This part carries a robot arm for 20 kg payload and houses its cable entry. Datum: centre of the square foot's underside, on the first joint's axis, x forward, z up.

- Below: four M12 bolts on a 240 mm square; 8 mm locating pins at (0, ±125).
- Above: the first joint's drive seats at z = 176, with a 160 mm register, eight M8 screws on a 175 mm circle and a 5 mm dowel at (87.5, 0). It hangs 88 mm down, plugs included. A band 196 mm across stands on the seat.
- Rear: a connector panel, 244 mm wide, closes the part at x = -258. Its M5 screws are at y = 0 and ±102, z = 10 and 219. Cables loop behind it up to z = 214, and a hand must reach the drive's plugs.
- A cable clamp's bracket screws on at x = -152, y = ±37.5, z = 58 (M4).
- On the roof: a signal lamp at (-176, -49), on a 48 × 52 mm plate with four M4 screws, 36 × 40 mm apart. It needs a 33 mm window.
- In front: a 4 mm reamed hole at (107.7, 0, 160), facing forward, takes the pin of the gauge that sets the first joint's zero.

Loads: 1,700 N m tilting, 1,140 N m twisting. Oily workshop; lifted by crane. 400 a year.

Drive and cables need one hollow body, open at top and rear, which a sand casting round a single core gives. Cast iron suits it: stiff, and its weight lies low. Stress in the column is small. Taken roughly as a closed ring of 93 mm mean radius and 9 mm wall, the column sees 1.7 million N mm / 245,000 mm³ = 7 MPa; its open rear adds some. The foot's corners see most. When the arm tilts over a diagonal, one bolt pulls with 1.7 million N mm / 340 mm = 5,000 N, 62 mm out from the column's fillet: 5,000 × 62 / (166 × 14² / 6) = 57 MPa. Grey iron with a tensile strength of 200 MPa bears that 3.5 times over.

A 270 mm square foot, 14 mm thick, spreads the load to the bolts, whose seats are spot-faced to 12 mm. The column is 196 mm across, like the band above. Behind it a box with 8 mm walls rises to 229 mm. Its front slopes back, so it clears the band by 4 mm at the seat and more above.

The rear opening is 216 × 193 mm for a hand. Two lugs on the floor carry the clamp's bracket. Four pads on the foot have M8 threads for lifting. Underside, rear and drive seat are milled.

The part in build123d (millimetres):

```python
"""Base."""

import math
from functools import cache
from types import SimpleNamespace as Sizes
from build123d import *

JOINT_GAP = 1  # between two links that turn on each other
LEAD_IN = 0.5
EDGE_BREAK = 0.4  # on the cut edges that a hand meets
METRIC = {2.5: (0.45, 2.05, 2.9, 4.5), 3: (0.5, 2.5, 3.4, 5.5), 4: (0.7, 3.3, 4.5, 7), 5: (0.8, 4.2, 5.5, 8.5), 6: (1, 5, 6.6, 10), 8: (1.25, 6.8, 9, 13), 12: (1.75, 10.2, 14, 18)}
WASHERS = {5: (5.3, 10, 1), 6: (6.4, 12, 1.6), 8: (8.4, 16, 1.6), 12: (13, 24, 2.5)}
GEAR_SCREWS = (15, 75, 105, 165, 195, 255, 285, 345)
MIDDLE_WALL, WINDING_GAP = 3, 2.5  # the motor's side of the wall; air all round the end turns
BEARING_WIDTH = 7
RETAINER = Sizes(thick=1.9, lap=1.25, proud=0.2, wall=1.75, edge=3.25, screws=range(30, 360, 60), length=8)  # clamps the rear bearing's outer ring, which stands proud of the wall
BEARING_BACK = MIDDLE_WALL - RETAINER.proud
SHAFT_STEP = 5
PRELOAD = Sizes(strip=0.5, fitted=1.2, free=3)  # wave washer under the floating front bearing, 40 to 85 N; it carries none of the gear's thrust
BRAKE_FLANGE = 4
CAP_LENGTH = 19
CAP_WALL = 6.5
NUT = Sizes(thick=4, wide=7, face=4, pitch=1, relief=2, relief_deep=0.8, pin=3, pins=(0, 90, 180, 270))  # ring nut for a pin spanner; it clamps code disc, brake hub, rotor and rear bearing to the shaft's shoulder
FRAME_DOWEL = Sizes(at=180, length=16)  # clocks the frame in its link
DOWEL = Sizes(d=5, seat=4.98, length=20, proud=6, clear=5.2, position=0.04)  # pressed through the loose output flange; it fits the link closely, and finds its hole in the circular spline with room
BOARD = Sizes(inner=20.5, outer=38.5, span=75, thick=1.6, stand=2.5, screw_r=31, screw_at=62, plug_r=33.5, header_r=34.5, disc_r=29.5, disc_gap=3.1, disc=1.5)


def actuator(**given):
    """One size of actuator, with the levels that follow from its parts."""
    a = Sizes(**given)
    a.journal = a.shaft + SHAFT_STEP
    a.rear_shoulder = BEARING_BACK + BEARING_WIDTH
    a.land_front = a.front_seat - PRELOAD.fitted
    a.shoulder = a.front_seat + a.front_width
    a.retainer_circle = a.bearing + a.retainer_screw + 2 * RETAINER.wall
    a.hub_end = a.shoulder + LEAD_IN
    a.ring_face = a.flange + a.ring
    a.wave_back = a.spline_face - 4 - a.web
    a.output = a.spline_face + a.plate
    a.stack_mid = MIDDLE_WALL - WINDING_GAP - a.winding - a.stack / 2
    a.brake_front = a.stack_mid - a.stack / 2 - a.winding - WINDING_GAP
    a.brake_back = a.brake_front - a.brake
    a.frame_back = a.brake_back + BRAKE_FLANGE
    a.back = a.brake_back - CAP_LENGTH
    a.rotor_back = a.brake_front + 1
    a.code_face = a.brake_back - BOARD.stand - BOARD.thick - BOARD.disc_gap
    a.code_back = a.code_face - BOARD.disc
    a.shaft_back = a.code_back - NUT.thick - LEAD_IN
    a.core_back = a.brake_back - 1.5
    a.key_mid = a.brake_back - 5.5 + a.key / 2
    a.chamber = a.housing / 2 - CAP_WALL
    a.cap_circle = a.housing - CAP_WALL
    a.lead_r = BOARD.plug_r + a.board_shift
    a.disc_r = BOARD.disc_r + a.board_shift
    a.foot_recess = a.output - a.band - JOINT_GAP
    a.washer = WASHERS[a.output_screw]
    a.grip = a.output_length - a.plate - a.wall - a.washer[2]
    return a


LARGE = actuator(size=45, ratio=160, rated=520, peak=1140, brake_nm=10, amps=12, grams=(570, 1820, 2900, 840, 1630, 720, 2700),
                 gear=190, gear_circle=175, gear_screw=8, gear_length=60, unit_length=45, flange=14, flex_flange=5, ring=33, flex=115, wave=16, web=10,
                 spline=156, spline_face=66, output_circle=140, output_screw=8, output_at=(0, 30, 60, 120, 150, 180, 210, 240, 300, 330), dowel_at=225, plate=9, pilot=110, wall=16, output_length=40,
                 shaft=50, shaft_bore=40, bearing=65, front_bearing=72, front_width=9, bearing_names=("6810", "6811"), front_seat=30, seal=58, oil_seal=(63, 5), key=45,
                 collar=80, collar_thick=10, wave_circle=68, wave_screw=5, wave_length=12,
                 housing=160, stator=146, stator_bore=104, stack=16, winding=7, brake=26, board_shift=30, liner=38, liner_bore=34,
                 band=65, mount=16, seam=8, lead=6.5, core=1.7, bend=26, retainer_screw=3, waves=4, nut_nm=60, window=70)
TUBE = {45: 98, 32: 77, 25: 58.5}  # radius of the arm at a roll joint
COLUMN_TOP = 176
STOCK = 2.5
MARK = Sizes(high=3.3, pin=4, deep=4)
COVER_SCREW = 4
HARNESS = Sizes(layer=2.9, gap=0.2, encoder=3.5, tool=4, level=58, flexed=3.5)  # flexed: the least bend, in diameters, where a joint moves a cable
CLAMP_LUGS = Sizes(face=-152, y=37.5, thick=18, wide=18, top=68, spot=36)  # cast on the base's floor, for the bracket of its harness clamp
FOOT = Sizes(side=270, thick=14, corner=14, bolts=240, pad_x=81, pad_y=119, pad=(28, 30, 22), dowel_r=125, dowel=8, seat=12, spot=27, mark=(107.7, 0, 160))
BOX = Sizes(back=-258, front=-141, nose=-117, ledge=-102, half=122, neck=86, top=229, wall=8, frame=18, edge=9, ledge_edge=5)
PLATE = Sizes(thick=3.04, bend=3.04, flange=24, low=2, screws=[(y, z) for y in (-102, 0, 102) for z in (10, 219)])
LAMP = Sizes(at=(-176, -49), plate=(48, 52), screws=(36, 40), thick=1.9, hole=22, window=33)  # a servo-on lamp


def on_circle(diameter, angles, z=0):
    return [Vector(diameter / 2 * math.cos(math.radians(a)), diameter / 2 * math.sin(math.radians(a)), z) for a in angles]


def outline(points, plane=Plane.XY):
    """A face through points in which a third number is that corner's radius."""
    face = Face(Wire.make_polygon([p[:2] for p in points]))
    for x, y, *radius in points:
        if radius:
            face = face.fillet_2d(radius[0], [face.vertices().sort_by_distance((x, y, 0))[0]])
    return plane * face


def spun(points, axis=Axis.Z):
    """A solid of revolution about Z or X through (radius, place along the axis, corner radius)."""
    return Solid.revolve(outline(points, Plane.XZ if axis == Axis.Z else Plane((0, 0, 0), (0, 0, -1), (0, -1, 0))), 360, axis)


def pin(diameter, z0, z1, at=(0, 0)):
    return Solid.make_cylinder(diameter / 2, z1 - z0, Plane((*at, z0)))


def block(x0, x1, y0, y1, z0, z1):
    return Solid.make_box(x1 - x0, y1 - y0, z1 - z0, Plane((x0, y0, z0)))


def oblong(x, y, radius, at=(0, 0), z=0):
    return outline([(at[0] + i * x / 2, at[1] + j * y / 2, radius) for i, j in ((-1, -1), (1, -1), (1, 1), (-1, 1))], Plane.XY.offset(z))


def keyhole(radius, half, length, corner, waist, inset=0, z=0):
    """The column's outline: a round end about the joint, a waist, two sides and a slightly crowned square end."""
    radius, half, length, corner, waist, crown = radius - inset, half - inset, length - inset, max(corner - inset, 4), waist + inset, 1500
    turn = math.asin((half + waist) / (radius + waist))
    ray, out = Vector(math.cos(turn), math.sin(turn)), Vector(0, 1)
    hollow = ray * (radius + waist)
    away = Vector(math.sqrt((crown - corner) ** 2 - (half - corner) ** 2), half - corner).normalized()
    centre = Vector(length - crown, 0) + away * (crown - corner)
    side = [ray * radius, hollow - (ray + out).normalized() * waist, hollow - out * waist, centre + out * corner, centre + (out + away).normalized() * corner, centre + away * corner]
    a, b = ([Vector(p.X, way * p.Y, z) for p in side] for way in (1, -1))
    arc, line = Edge.make_three_point_arc, Edge.make_line
    return Face(Wire([arc(a[0], (-radius, 0, z), b[0]), arc(*b[:3]), line(b[2], b[3]), arc(*b[3:]), arc(b[5], (length, 0, z), a[5]), arc(*a[:2:-1]), line(a[3], a[2]), arc(*a[2::-1])]))


def through(faces, ruled=True):
    return Solid.make_loft([f.outer_wire() for f in faces], ruled)


def blended(first, second, radius):
    """Two solids as one, with the crease between them rounded."""
    both, skins = first.fuse(second).solid(), (first.shell(), second.shell())
    return both.fillet(radius, [e for e in both.edges() if all(skin.distance_to(e @ t) < 0.001 for skin in skins for t in (0.3, 0.7))])


def holes(kind, places, way, d, depth, blind=False):
    """Holes of one kind: "drill", "ream", "gauge" (countersunk, and reamed down to the drill's point), "tap" (d is the thread) or "sink" (flat-bottomed)."""
    return [Sizes(kind=kind, at=Vector(p), way=Vector(way), d=d, depth=depth, blind=blind) for p in places]


def run_out(kind, d):
    """How much deeper than its thread or ream a blind hole is drilled."""
    return {"tap": 2 + d / 4, "ream": 1, "drill": 0, "gauge": 0}[kind]


def bored(hole_list):
    """What the holes take away; a blind one ends in the drill's point."""
    solids = []
    for h in hole_list:
        mouth = [(h.d / 2 + EDGE_BREAK + 0.5, -0.5), (h.d / 2, EDGE_BREAK)] if h.kind == "gauge" else [(h.d / 2, -0.5)]
        profile = [(0, -0.5), *mouth, (h.d / 2, h.depth)]
        if h.blind:
            core, more = METRIC[h.d][1] if h.kind == "tap" else h.d - 0.2 * (h.kind == "ream"), run_out(h.kind, h.d)
            profile += [(core / 2, h.depth), (core / 2, h.depth + more)] * bool(more) + [(0, h.depth + more + 0.3 * core)]
        else:
            profile += [(0, h.depth)]
        solids.append(Plane(h.at, z_dir=h.way) * spun(profile))
    return solids


def square_edges(body, at, way):
    """Where the milled face nearest this point meets the skin about square, clockwise as the cutter sees it."""
    face = body.faces().filter_by(Plane(at, z_dir=way)).sort_by_distance(at)[0]
    skin = ShapeList(f for f in body.faces() if f != face)
    rim = [(e, skin.sort_by_distance(e @ 0.5)[0].normal_at(e @ 0.5)) for e in face.outer_wire().order_edges()]
    return [e.reversed() for e, outward in rim[::-1] if outward.get_angle(Vector(way)) > 70]


def edge_break(edge, way, beyond=0.3):
    """What the chamfer mill takes off one of those edges."""
    up, corners = Vector(way), ((-EDGE_BREAK - beyond, beyond), (beyond, beyond), (beyond, -EDGE_BREAK - beyond))
    return Solid.sweep(Face(Wire.make_polygon([edge @ 0 + up.cross(edge % 0) * u + up * v for u, v in corners])), edge)


UP, DOWN, OUT, BACK = (0, 0, 1), (0, 0, -1), (1, 0, 0), (-1, 0, 0)


def seat_cutter(d, mouth, floor, axis=Axis.Z, lead_in=False):
    """A bore from its mouth to its floor."""
    way = math.copysign(1, floor - mouth)
    rim = [(d / 2 + LEAD_IN + 1, mouth - way), (d / 2, mouth + way * LEAD_IN)] if lead_in else [(d / 2, mouth - way)]
    return spun([(0, mouth - way), *rim, (d / 2, floor), (0, floor)], axis)


def box_plan(z, inset=0):
    """The rear box seen from above; its sides lean in for draft, its nose slopes down to the column."""
    lean = (z - BOX.top / 2) * math.tan(math.radians(1.1)) + inset
    nose, back = BOX.nose + (BOX.ledge - BOX.nose) * (BOX.top - z) / (BOX.top - COLUMN_TOP) - inset, BOX.back - 40
    side = [(back, BOX.half - lean), (BOX.front - lean, BOX.half - lean, 16 - inset), (BOX.front + 6 - lean, BOX.neck - 2 - lean, 6 + inset), (nose, BOX.neck - 2 - lean, 11 - inset)]
    return outline([(x, -y, *r) for x, y, *r in side] + side[::-1], Plane.XY.offset(z))


def column_plan(z, inset=0):
    return keyhole(TUBE[LARGE.size], BOX.neck, 175, 20, 40, inset - (COLUMN_TOP - z) * math.tan(math.radians(1.1)), z).rotate(Axis.Z, 180)


@cache
def base_outside():
    with BuildPart() as base:
        column = through([column_plan(2), column_plan(COLUMN_TOP - 3)])
        column = blended(column.fillet(BOX.ledge_edge, column.faces().sort_by()[-1].edges()), block(-250, 250, -250, 250, -STOCK, FOOT.thick), 7)
        foot = through([oblong(FOOT.side + 0.5, FOOT.side + 0.5, FOOT.corner, z=-STOCK), oblong(FOOT.side - 7, FOOT.side - 7, FOOT.corner - 3, z=COLUMN_TOP)])
        add(column & foot.fuse(block(-200, 0, -BOX.half + 12, BOX.half - 12, -STOCK, COLUMN_TOP)))
        box = through([box_plan(-STOCK), box_plan(BOX.top)])
        add(box.fillet(BOX.edge, box.faces().sort_by()[-1].edges().filter_by(lambda e: e.center().X > BOX.back - 39)))
        add(spun([(0, 150), (TUBE[LARGE.size] + 0.3, 150), (TUBE[LARGE.size] - 0.3, COLUMN_TOP + STOCK), (0, COLUMN_TOP + STOCK)]))
        add(through([oblong(26, 20, 5, (98, 0), 5), oblong(20, 14, 4, (97.5, 0), COLUMN_TOP - 6)]))  # rib
        for at in pad_places():
            add(through([oblong(FOOT.pad[0] + 1, FOOT.pad[1] + 1, 4, at, 5), oblong(FOOT.pad[0] - 1, FOOT.pad[1] - 1, 3, at, FOOT.pad[2])]))
    return base.part.solid()


def pad_places():
    return [(i * FOOT.pad_x, j * FOOT.pad_y) for i in (1, -1) for j in (1, -1)]


def foot_bolts(z):
    return [Vector(i * FOOT.bolts / 2, j * FOOT.bolts / 2, z) for i in (1, -1) for j in (1, -1)]


def foot_dowels(z):
    return [(0, side * FOOT.dowel_r, z) for side in (1, -1)]


def base_mark():
    return holes("gauge", [FOOT.mark], BACK, MARK.pin, MARK.deep, True)


def rear_opening(x):
    return Plane.YZ.offset(x) * oblong(2 * (BOX.half - BOX.frame + 4), BOX.top - 2 * BOX.frame, 12, (0, BOX.top / 2))


@cache
def base_room():
    with BuildPart() as room:
        add(through([column_plan(BOX.wall, BOX.wall + 1), column_plan(COLUMN_TOP - 24, BOX.wall + 1)]))
        add(through([box_plan(BOX.wall + 0.5, BOX.wall), box_plan(BOX.top - BOX.wall, BOX.wall)]) & block(BOX.back + 14, BOX.nose - BOX.wall - 2, -200, 200, 0, 300))
        add(pin(LARGE.housing - 2 * STOCK, 100, COLUMN_TOP + 10))
        extrude(rear_opening(BOX.back - 10), amount=30)
        k = CLAMP_LUGS
        for y in (k.y, -k.y):
            add(through([oblong(k.thick + STOCK + more, k.wide + more, 3, (k.face + (k.thick - STOCK) / 2, y), z) for more, z in ((3, 0), (0, k.top))]), mode=Mode.SUBTRACT)
    return room.part.solid()


def lug_seats():
    """Spot faces for the harness bracket, and its threads."""
    k, places = CLAMP_LUGS, [Vector(CLAMP_LUGS.face, side * CLAMP_LUGS.y, HARNESS.level) for side in (1, -1)]
    return holes("sink", [p - Vector(2 * STOCK, 0, 0) for p in places], OUT, k.spot, 2 * STOCK), holes("tap", places, OUT, COVER_SCREW, 9, True)


def base_holes():
    a, dowels = LARGE, foot_dowels(0) + [(FOOT.dowel_r, 0, 0)]
    return (holes("drill", foot_bolts(0), UP, METRIC[12][2], FOOT.thick + 1) + holes("ream", dowels, UP, FOOT.dowel, FOOT.thick + 1)
            + holes("sink", foot_bolts(FOOT.thick + 2), DOWN, FOOT.spot, FOOT.thick + 2 - FOOT.seat)
            + holes("tap", on_circle(a.gear_circle, GEAR_SCREWS, COLUMN_TOP), DOWN, a.gear_screw, a.gear_length - a.ring_face + 1.5, True)
            + holes("ream", on_circle(a.gear_circle, [180 + FRAME_DOWEL.at], COLUMN_TOP), DOWN, DOWEL.d, DOWEL.proud + 1, True)
            + holes("tap", [(BOX.back, -u, z) for u, z in PLATE.screws], OUT, 5, 8, True)
            + holes("tap", [(*at, FOOT.pad[2]) for at in pad_places()], DOWN, 8, 12, True)
            + holes("tap", [(LAMP.at[0] + x, LAMP.at[1] + y, BOX.top) for x, y in lamp_screws()], DOWN, 4, BOX.wall + 1)
            + holes("sink", [(*LAMP.at, BOX.top)], DOWN, LAMP.window, BOX.wall + 1))


def faced_base():
    """The outside, with underside, rear and column faced."""
    return base_outside().cut(block(-400, 200, -200, 200, -10, 0), block(-400, BOX.back, -200, 200, -10, 300), pin(2 * TUBE[LARGE.size] + 3, COLUMN_TOP, COLUMN_TOP + 5)).solid()


def base_edges():
    """The edges that are broken, by the way that their face looks: underside, rear and column."""
    return {way: square_edges(faced_base(), at, way) for at, way in (((0, 0, 0), DOWN), ((BOX.back, 0, 0), BACK), ((0, 0, COLUMN_TOP), UP))}


@cache
def make_base():
    with BuildPart() as base:
        add(faced_base())
        for way, edges in base_edges().items():
            for edge in edges:
                add(edge_break(edge, way), mode=Mode.SUBTRACT)
        add(base_room(), mode=Mode.SUBTRACT)
        add(seat_cutter(LARGE.housing, COLUMN_TOP, COLUMN_TOP - 26, lead_in=True), mode=Mode.SUBTRACT)
        add(bored(base_holes() + base_mark() + sum(lug_seats(), [])), mode=Mode.SUBTRACT)
    return base.part


def lamp_screws():
    return [(i * LAMP.screws[0] / 2, j * LAMP.screws[1] / 2) for i in (1, -1) for j in (1, -1)]


result = make_base()
```
